Each year 200,000 battery busbars need a lead that takes their voltage, and a balancing current under 1 A, to a solder pad on the pack's circuit board. Taking the end edge of the busbar's copper ear as datum, the lead starts on the ear's back face, 11.5 mm wide, where a neighbouring flange begins 4.15 mm inward and must be cleared by 1 mm; the pad's face stands 2.8 mm outward, and the pad is 6 mm wide, centred on the ear, and runs from 4.8 to 7.8 mm from that back face toward the cells, past the ear's end edge. The busbar can shift 0.5 mm in any direction in its plane, and the pack builder shapes the lead once, by hand, in a dry pack.

A plain strip is enough. Nickel 200 can be laser welded to the copper ear and soldered to the pad, and at 0.15 mm it folds by hand.

The longest way to the pad is 2.8 + 0.5 + 7.8 = 11.1 mm. A free length of 13.3 mm leaves 2.2 mm to spare. Another 2.7 mm laps the ear for two weld spots, 1.45 mm clear of the flange, so the strip is 16 mm long.

Its width of 4.8 mm stays on the 6 mm pad when the busbar shifts 0.5 mm sideways. The section is 0.72 mm², so 1 A runs at 1.4 A/mm² and drops under 2 mV over the free length.

The strip is cropped from coil slit to width, which leaves square ends and no scrap. It is easily bent: about 0.2 N on the tip makes it yield, so it has to be packed flat.

The part in CadQuery (millimetres):

```python
"""Sense tab, flat. The ear's back face lies on its top, Z = 0.15, with the ear's end edge at X = 2.7 and the cells toward +Z."""

import cadquery as cq

NICKEL = 0.15  # thickness of the strip
TAB_FREE, TAB_W = 13.3, 4.8
TAB_LAP = 2.7  # under the ear
TAB_L = TAB_LAP + TAB_FREE

result = cq.Workplane("XY").box(TAB_L, TAB_W, NICKEL, centered=(False, True, False))
```
